A fraction collector's turntable rides on a swinging arm. A flat plate forms the arm's underside; this part closes it from above and holds the table shaft's upper bearing.

- Datum: the plate's upper face, with the swing axis at x = 0 and the table's axis at x = 150 mm. The plate is 80 mm wide with round ends. A flat branch of it, 28 mm wide, leaves at the swing axis toward -y and carries a drain funnel.
- Plate holes, 4.5 mm: x = 45 and 100, y = ±28 mm.
- Upper bearing: 28 mm outside, 8 mm high, its top face at 77 mm. The lower one is centred 4 mm below the datum.
- Inside, a belt runs on two 32 mm pulleys, up to 22 mm high. An idler at x = 72 reaches y = 32 mm.
- The turntable's underside passes at 87 mm. Its hub, 36 mm wide, comes down to 78 mm, and a 16 mm collar under the hub stands on the upper bearing's inner ring at 77 mm.
- Load: 5 kg of bottles, up to 113 mm off the table's axis.
- Salty spills must run off and stay out of the belt.
- 400 a year.

The part is a closed hood and a bearing bracket in one. Milled from solid, most of the block would become chips, and 400 a year don't pay for a die-casting tool. It is sand-cast in A356 on one core, then milled where it must fit.

The outline follows the plate, 230 x 80 mm, so spills run down the outside and past the joint, except at the plate's branch. There they land on its flat top, against the joint, so before the hood is screwed down, its rim gets a bead of neutral silicone, 40 mm long, across the branch. Over the belt the hood is only 38 to 40 mm high. A round drum at the table's end rises to 77 mm and puts the two bearings 77 mm apart. The worst load, 49 N x 0.113 m = 5.5 N m, then presses on each with only 72 N.

Walls and roof are 5 mm thick. Inside, about 34 mm either side of the middle clears the idler. Four bosses grow out of the side walls and take M4 screws from below, so the shaft's hole is the only one in the top. The drum's top is 11 mm thick and holds the 8 mm bearing seat with a land under it.

The screws can't place the hood, for their 4.5 mm holes leave each of them 0.25 mm of play all round. With them alone the hood could turn a little: the screws lie 39 mm from their common middle and the upper bearing 77.5 mm, which would let the bearing sit 0.25 mm x 77.5 / 39 = 0.5 mm off the lower one's axis. Over 77 mm the shaft would then lean by 22 minutes of arc, and a deep-groove bearing should take 10 at most. So the hood goes over two 3 mm dowels, at x = 45, y = 34.5 mm and x = 100, y = -34.5 mm. Its 3.1 mm holes leave them 0.05 mm of play, enough to slip on without a matched pair of parts. The dowels lie 44 mm from the middle, so this play moves the bearing by 0.1 mm at most and the shaft leans by less than 5 minutes; the rest is left for errors of milling. The plate's designer is asked for the dowels, pressed 5 mm deep into its upper face and standing 5 mm out of it.

The model, in CadQuery:

```python
"""Support arm."""

import cadquery as cq

CAST_DRAFT = 1.5
CAST_WALL = 5
SEAT = {28: 27.98}
LEAD_IN = 0.5
ARM_L = 150
ARM_Z, ARM_PLATE_T, ARM_R, ARM_H, DRUM_TOP = 100, 10, 40, 38, 187
ARM_BOSSES = [(x, y) for x in (45, 100) for y in (-28, 28)]
ARM_PINS, PIN_SLIP = [(45, 34.5), (100, -34.5)], 3.1  # dowels in the plate; hole that slips over a 3 mm pin

DRUM_H = DRUM_TOP - ARM_Z - ARM_PLATE_T
STOCK = 2

# The sand core
room = (
    cq.Workplane("XY", origin=(ARM_L / 2, 0, -STOCK))
    .slot2D(ARM_L + 2 * (ARM_R - CAST_WALL), 2 * (ARM_R - CAST_WALL))
    .extrude(ARM_H - CAST_WALL + STOCK, taper=CAST_DRAFT)
)
drum_room = (
    cq.Workplane("XY", origin=(ARM_L, 0, ARM_H - CAST_WALL))
    .circle(ARM_R - CAST_WALL - 1.5)
    .extrude(DRUM_H - 11 - (ARM_H - CAST_WALL), taper=CAST_DRAFT)
)
screw_bosses = (
    cq.Workplane(cq.Plane(origin=(0, 0, ARM_H), xDir=(1, 0, 0), normal=(0, 0, -1)))
    .pushPoints([(x, y * 1.18) for x, y in ARM_BOSSES])
    .slot2D(22, 12, 90)
    .extrude(ARM_H + STOCK, taper=CAST_DRAFT)
)
room = room.union(drum_room).cut(screw_bosses)

# The casting
drum = (
    cq.Workplane("XY", origin=(ARM_L, 0, ARM_H))
    .circle(ARM_R - 1.5)
    .extrude(DRUM_H - ARM_H, taper=CAST_DRAFT)
)
end_boss = cq.Workplane("XY", origin=(0, 0, ARM_H)).circle(ARM_R - 4).extrude(2, taper=30)
arm = (
    cq.Workplane("XY", origin=(ARM_L / 2, 0, -STOCK))
    .slot2D(ARM_L + 2 * ARM_R, 2 * ARM_R)
    .extrude(ARM_H + STOCK, taper=CAST_DRAFT)
    .union(drum)
    .union(end_boss)
    .cut(room)
)

# the rim; silicone seals it across the plate's branch
arm = arm.cut(cq.Workplane("XY", origin=(ARM_L / 2, 0, -1.5)).box(250, 100, 3))

# seat of a 6001 bearing
arm = (
    arm.faces(">Z")
    .workplane(origin=(ARM_L, 0, DRUM_H))
    .cboreHole(22, SEAT[28], 8, 12)
    .faces(">Z")
    .edges(cq.selectors.RadiusNthSelector(0))
    .chamfer(LEAD_IN)
)

arm = arm.cut(cq.Workplane("XY").pushPoints(ARM_BOSSES).circle(4 / 2).extrude(12))
# the dowels set the upper bearing over the lower one
arm = arm.cut(cq.Workplane("XY").pushPoints(ARM_PINS).circle(PIN_SLIP / 2).extrude(6))

result = arm
```
